Vacuum for a robot's gripper has to pass down through the hollow shaft of the hand's motor, and this piece carries it. Heights are from the recess floor in the tool flange, where an M8 x 1 hole goes down 11 mm, to the middle of a 5 mm air way that crosses it. The motor shaft's bore is 10 mm, with an 8 x 14 x 4 lip seal at 82 to 87 mm that keeps grease out of the motor and runs on this piece at up to 3,190 rpm. Above, a rotary union's 8.2 mm socket spans 233 to 245 mm, with an O-ring at 237.5 mm, and must slip on and off endways. The vacuum is 0.7 bar; 300 a year.

The lip seal fixes an 8 mm outside, and a 5 mm bore matches the air way below. Drawn 304 tube comes straight and in that size, so the pipe is cut to 252 mm and needs no turning along its length. Stainless doesn't rust, but the seal's lip rubs at 3.14 x 0.008 x 3,190 / 60 = 1.3 m/s, and wants a surface of about 45 HRC. Drawn 304 is below 30 HRC, so on a bare tube the lip would wear a groove and let grease into the motor. The pipe's outside therefore has 0.02 mm of polished hard chrome above the thread, which is over 60 HRC; the tube is first polished 0.04 mm under size, so that it ends at 8 mm.

The lower 8 mm are threaded into the flange, so the pipe turns with it, and a small chamfer starts the thread. The thread is parallel and has no shoulder, so an anaerobic adhesive seals it against air and grease, and locks it. In the motor's shaft it has 1 mm of air all round.

The top ends 1 mm short of the socket's floor. Its last 2.5 mm taper to 6.4 mm, so the tip finds its way through the lip seal and the O-ring without cutting them. The full diameter resumes 4 mm above the O-ring's middle, and the union can be pulled off upward by itself.

CAD program (build123d, mm):

```python
"""Vacuum pipe. Screwed into the tool flange; it turns with it, inside the hand motor's shaft. Its tapered tip slides through the shaft's lip seal and into the union.
z points up, and the floor of the flange's recess lies at z = -100"""

import math
from build123d import *

LEAD_IN = 0.5
TUBE_D = 8  # above the thread, over 0.02 of polished hard chrome for the lip seal
PIPE = (-108, 144)
PIPE_BORE = 5
PIPE_TAPER = (0.8, 2.5)


def outline(*steps):
    """A closed sketch. A step is a corner (x, y), a rounded corner (x, y, radius), or [x, y], a point on an arc between its neighbours."""
    if sum(a[0] * b[1] - a[1] * b[0] for a, b in zip(steps, steps[1:] + steps[:1])) < 0:
        steps = steps[:1] + steps[:0:-1]
    with BuildSketch() as sketch:
        with BuildLine():
            for k, step in enumerate(steps):
                after, beyond = steps[(k + 1) % len(steps)], steps[(k + 2) % len(steps)]
                if isinstance(after, list):
                    ThreePointArc(step[:2], tuple(after), beyond[:2])
                elif isinstance(step, tuple):
                    Line(step[:2], after[:2])
        make_face()
        for x, y, radius in (step for step in steps if len(step) == 3):
            fillet(sketch.vertices().sort_by_distance((x, y, 0))[0], radius)
    return sketch.sketch


def broken(profile):
    """The points of a turned profile; a third number in a point is the chamfer of that corner."""
    points = []
    for k, (r, z, *size) in enumerate(profile):
        for other in (profile[k - 1], profile[(k + 1) % len(profile)]) if size else ():
            share = size[0] / math.dist((r, z), other[:2])
            points.append((r + (other[0] - r) * share, z + (other[1] - z) * share))
        points += [] if size else [(r, z)]
    return points


def turned(profile, at=(0, 0), plane=Plane.XY, mode=Mode.ADD):
    """Revolves a profile of (radius, height) about the plane's normal through a spot."""
    origin = plane.from_local_coords(at)
    revolve(Plane(origin, x_dir=plane.x_dir, z_dir=-plane.y_dir) * outline(*broken(profile)), Axis(origin, plane.z_dir), mode=mode)


VACUUM_PIPE = [(PIPE_BORE / 2, PIPE[0]), (TUBE_D / 2, PIPE[0], LEAD_IN), (TUBE_D / 2, PIPE[1] - PIPE_TAPER[1]), (TUBE_D / 2 - PIPE_TAPER[0], PIPE[1]), (PIPE_BORE / 2, PIPE[1])]
profile = VACUUM_PIPE

with BuildPart() as piece:
    turned(profile)

result = piece.part
```
